- Cabinet floor for the bay of a stringer that holds the flux tanks. It must also part them from the switchgear in the next bay. 100 a year.
- Datum: the bay's middle and the top of its floor rails.
- Two long rails of 60 x 60 x 4 mm tube carry it, with inner faces 1,790 mm and outer faces 1,910 mm apart. Corner posts leave 1,060 mm between them lengthwise.
- Toward the switchgear, the posts' inner faces are 1,790 mm apart and a cross rail's underside is at 525 mm.
- Cable trays pass there, 755 to 915 mm either side of the middle and 465 to 525 mm up. Tubes hang up to 40 mm below them.
- A switch cable with an M8 plug passes 870 mm out on each side, 25 mm up.
- Each long side has a pair of doors that meet 10 mm from the middle, away from the switchgear. Their catch has two 12 mm magnets, 30 mm apart and 20 mm up.
- Load: a bund with two full tanks, about 22 kg.
- Isopropanol vapour, heavier than air, may lie on the floor.

Heavy vapour spreads along a floor, so the barrier should have no joint at its foot. Floor and wall are therefore one 2 mm DC01 sheet, laser-cut, folded, and coated with the frame.

The wall is 525 mm high, up to the level of the cross rail's underside. At 1,806 mm wide it overlaps each post by 8 mm, but it stands 2 mm off the post. Left open, that slot would let vapour on the floor through to the switchgear. After coating, each slot is therefore closed with a bead of isopropanol-resistant sealant, from the floor rail up to the notch. At the foot the bend widens the slot to 7 mm, and the bead fills that too. The wall's upper corners are notched for the trays and the tubes below them. The notches begin 425 mm up, well above vapour lying on the floor. A 25 mm hole on each side passes the switch cable's plug and is then closed by a grommet.

A tab 56 mm wide and 32 mm high is folded up behind each pair of doors. The catch snaps into its two 12 mm holes, so no bracket is needed.

The catch's holes lie 15 mm either side of the tab's middle and 20 mm up, the cables' holes 870 mm either side of the wall's middle and 25 mm up. Without them neither the catches nor the switch cables could be fitted.

The sheet has no rail under its middle. Welded along both long rails, it hangs like a membrane and bends them inward, which adds more to the sag than its own stretch. It sags about ∛(3 x 520 x 1790²/64 x (1790/(210000 x 2112) + 2 x 1060³/(384 x 210000 x 450000))) = 18 mm under itself and the bund, within the 60 mm depth of the rails. I accept that.

CAD program (CadQuery, mm):

```python
"""Ribbon floor."""

import cadquery as cq

HALF_WIDTH = 975
SKIRT_Z, WAIST = 150, (765, 795)
SKIN_DEPTH = 20
PANEL_R = 3
FLOOR_T = 2
BAY = (SKIN_DEPTH, 1200)  # the frame along x
TUBE = 60
TUBE_R = 8
FRAME_Y = HALF_WIDTH - SKIN_DEPTH
INNER_Y = FRAME_Y - TUBE
FLOOR_Z = SKIRT_Z + TUBE
TRAY_Y = (755, 915)
TRAY_H = 60
LOWER_DOORS = (80, 1120)
STOP_TAB = 56
STOP_TAB_H = 32
PARTITION_H = WAIST[1] - TUBE - FLOOR_Z
SLUNG = 40
CATCH_Z = 20
MAGNET_D = 12
MAGNET_X = 15
CABLE_Y = INNER_Y - 25
CABLE_Z = 25
GROMMET_HOLE = 25


def flange(plane, at, width, height, r):
    """A square bend of inside radius r, with its leg and a strip of floor. at: the middle of the sharp outside corner; the sheet runs out to it and folds up."""
    outer = r + FLOOR_T
    return (
        cq.Workplane(plane, origin=at)
        .moveTo(-2 * TUBE, 0)
        .lineTo(-outer, 0)
        .tangentArcPoint((0, outer), relative=False)
        .lineTo(0, height)
        .lineTo(-FLOOR_T, height)
        .lineTo(-FLOOR_T, outer)
        .tangentArcPoint((-outer, FLOOR_T), relative=False)
        .lineTo(-2 * TUBE, FLOOR_T)
        .close()
        .extrude(width / 2, both=True)
    )


# Cabinet floor; its upturned tabs carry the door catches
end = (BAY[1] - BAY[0]) / 2 - TUBE - 2  # 2 off the posts; the slots are sealed after coating
floor_length = 2 * end - PANEL_R - FLOOR_T
floor = (
    cq.Workplane("XY", origin=(-end, 0, 0))
    .box(floor_length, 2 * (FRAME_Y - 10), FLOOR_T, centered=(False, True, False))
)
stop_x = sum(LOWER_DOORS) / 2 - sum(BAY) / 2
tab = flange("YZ", (stop_x, FRAME_Y, 0), STOP_TAB, STOP_TAB_H, FLOOR_T)
floor = floor.union(tab).union(tab.mirror("XZ"))

# Its end is folded up as a wall between the flux and the switchgear, notched for the cable trays and the tubes below them
partition = flange("XZ", (end, 0, 0), 2 * (INNER_Y + TUBE_R), PARTITION_H, PANEL_R)
notch_y = (TRAY_Y[0] - 5, FRAME_Y)
notches = (
    cq.Workplane("XY", origin=(end - FLOOR_T / 2, 0, PARTITION_H - TRAY_H - SLUNG))
    .pushPoints([(0, sum(notch_y) / 2), (0, -sum(notch_y) / 2)])
    .rect(2 * FLOOR_T, notch_y[1] - notch_y[0])
    .extrude(TRAY_H + SLUNG)
)

# The catches snap into the tabs
catch_holes = (
    cq.Workplane("XZ", origin=(stop_x, HALF_WIDTH, CATCH_Z))
    .pushPoints([(-MAGNET_X, 0), (MAGNET_X, 0)])
    .circle(MAGNET_D / 2)
    .extrude(2 * HALF_WIDTH)
)

# The switch cables pass through the wall in grommets
cable_holes = (
    cq.Workplane("YZ", origin=(end - 2 * FLOOR_T, 0, CABLE_Z))
    .pushPoints([(-CABLE_Y, 0), (CABLE_Y, 0)])
    .circle(GROMMET_HOLE / 2)
    .extrude(3 * FLOOR_T)
)

result = floor.union(partition).cut(notches).cut(catch_holes).cut(cable_holes)
```
